Make the keys of a hand-held robot controller and seal their openings; 150 a year. Datum: face centre, mm.

The part fills the 3 mm between board and a 4 mm ABS face. Openings are 9.9 × 8.9 outside, narrowing to 9.7 × 8.7 at the mat, over board switches:
- eights from (-66,72) and (-52,-50), pitch 18
- six up from (-96,-28), pitch 16
- 4 × 4 from (-104,-80), pitch 12
- 2 × 6 from (92,-38), pitch 13 × 15.5
- four, 10.5 round (102,-80)
- (-118,46) (-118,63) (92,65) (113,-60) (82,-95)

Board corners: (-128,80) (-128,40) (-112,-87) (68,-87) (74,-103) (122,-99) (122,-52) (112,-46) (112,62) (98,80), all rounded 4. Display window: 150 × 68 at (5,15), corners rounded 2.

The face has grooves 1.1 wide, 1.8 deep, centred 0.7 inside the board's edge and 0.7 outside the window.

Bosses, 6.4 across: (-80,60) (-80,-24) (5,57) (5,-30) (79,57) (79,-28) (-50,-72) (66,-70) (-113,6).

Gloved, oily fingers.

One silicone mat can be all 59 keys and the seal at once, so I press it in a two-part mould.

The mat is 3 mm thick and follows the board's outline and the display window. Each key is 9 × 8 mm, clears its opening all round by 0.45 mm at the outer face and 0.35 mm at the mat, and stands 1.5 mm above the face so that a glove can find it. Under each key a hollow of 11 × 10 mm leaves a web 1 mm wide and 0.6 mm thick, on which the key hangs over its switch. At the tightest pitch, 12 mm, 1 mm of wall remains between hollows.

The board closes the hollows from below. Without vents, a stroke of 0.5 mm would squeeze 43 of a hollow's 245 mm³ of air, which would push back with nearly 2 N; if that air leaked out, suction could hold the key down. So channels 1 mm wide and 0.5 mm deep run in the underside, from hollow to hollow and out to the mat's edge. They lie under the seal, clear of the boss holes, and don't breach it.

Sealing by squeezing the whole mat would load the board. Instead, tongues 1.4 mm wide and 1.2 mm high run along the edge and round the window and are pressed into the 1.1 mm grooves. A 0.3 mm chamfer helps them in. The nine boss holes are 5.8 mm, so they stretch round the 6.4 mm bosses and seal there too.

The model, in CadQuery:

```python
"""Key mat. Silicone mat on the board; each key hangs in a thin web over its switch. x and y count from the face's centre; z = 0 is on the board, 7 mm under the outer face."""

import math
import cadquery as cq

PENDANT_FACE = 4
SCREEN_AT = (5, 15)
DISPLAY = (148, 66, 7)
KEY, KEY_HEIGHT = (9, 8), 1.5
MAT = 3
KEY_WEB = (1, 0.6)
KEY_VENT = (1, 0.5)  # width and depth of the air channels
MAT_TONGUE = (1.4, 1.2, 0.3)
MAT_HOLE = 5.8
PENDANT_BOARD = (-128, 80), (-128, 40), (-112, -87), (68, -87), (74, -103), (122, -99), (122, -52), (112, -46), (112, 62), (98, 80)
PENDANT_BOARD_SCREWS = (-80, 60), (-80, -24), (5, 57), (5, -30), (79, 57), (79, -28), (-50, -72), (66, -70), (-113, 6)


def polar(radius, angle):
    return radius * math.cos(math.radians(angle)), radius * math.sin(math.radians(angle))


def ring(count, diameter, phase=0):
    return tuple(polar(diameter / 2, phase + k * 360 / count) for k in range(count))


def grid(xs, ys):
    return tuple((x, y) for x in xs for y in ys)


def row(start, pitch, count):
    return tuple(start + k * pitch for k in range(count))


def shifted(spots, by):
    return tuple((x + by[0], y + by[1]) for x, y in spots)


def level(z):
    return cq.Workplane("XY", origin=(0, 0, z))


def rounded(plane, spots, width, height, radius, rise):
    """Blocks with rounded corners, raised from the plane at the spots."""
    block = cq.Workplane("XY").rect(width, height).extrude(rise).edges("|Z").fillet(radius)
    return plane.pushPoints(spots).eachpoint(block.val())


KEYS = (*grid(row(-66, 18, 8), (72,)), *grid(row(-52, 18, 8), (-50,)), *grid((-96,), row(-28, 16, 6)), *grid((-118,), (46, 63)), *grid(row(-104, 12, 4), row(-80, 12, 4)),
        *grid((92, 105), row(-38, 15.5, 6)), (92, 65), (113, -60), *shifted(ring(4, 21), (102, -80)), (82, -95))
# Ends of the air channels: each runs through its hollows and out past the mat's edge
VENTS = (grid((-129, 60), (72,)), grid((-52, 123), (-50,)), grid((-96,), (-28, 81)), grid((-118,), (46, 81)), *[grid((x,), (-88, -44)) for x in row(-104, 12, 4)],
         *[grid((x,), (-38, 81)) for x in (92, 105)], grid((113, 123), (-60,)), grid((91.5, 123), (-80,)), grid((102,), (-104, -69.5)), grid((82,), (-104, -95)))

width, height, lead_in = MAT_TONGUE
window = DISPLAY[0] + 2, DISPLAY[1] + 2

# Mat with a tongue along its edge and another round its window
board = level(0).polyline(PENDANT_BOARD).close().extrude(MAT + height).edges("|Z").fillet(4)
recess = board.faces(">Z").wires().toPending().offset2D(-width).extrude(-height, combine=False)
mat = (
    board.cut(recess)
    .union(rounded(level(MAT), [SCREEN_AT], window[0] + 2 * width, window[1] + 2 * width, 2 + width, height))
    .cut(rounded(level(0), [SCREEN_AT], *window, 2, MAT + height))
    .faces(">Z").edges().chamfer(lead_in)
)

# Keys and the hollows under them
web, thickness = KEY_WEB
mat = (
    mat.union(rounded(level(MAT), KEYS, *KEY, 2, PENDANT_FACE + KEY_HEIGHT))
    .cut(rounded(level(0), KEYS, KEY[0] + 2 * web, KEY[1] + 2 * web, 2 + web, MAT - thickness))
)

# Air channels
for a, b in VENTS:
    mat = mat.cut(
        level(0)
        .center((a[0] + b[0]) / 2, (a[1] + b[1]) / 2)
        .rect(b[0] - a[0] + KEY_VENT[0], b[1] - a[1] + KEY_VENT[0])
        .extrude(KEY_VENT[1])
    )

# Holes round the board's screws
mat = mat.cut(level(0).pushPoints(PENDANT_BOARD_SCREWS).circle(MAT_HOLE / 2).extrude(MAT))

result = mat
```
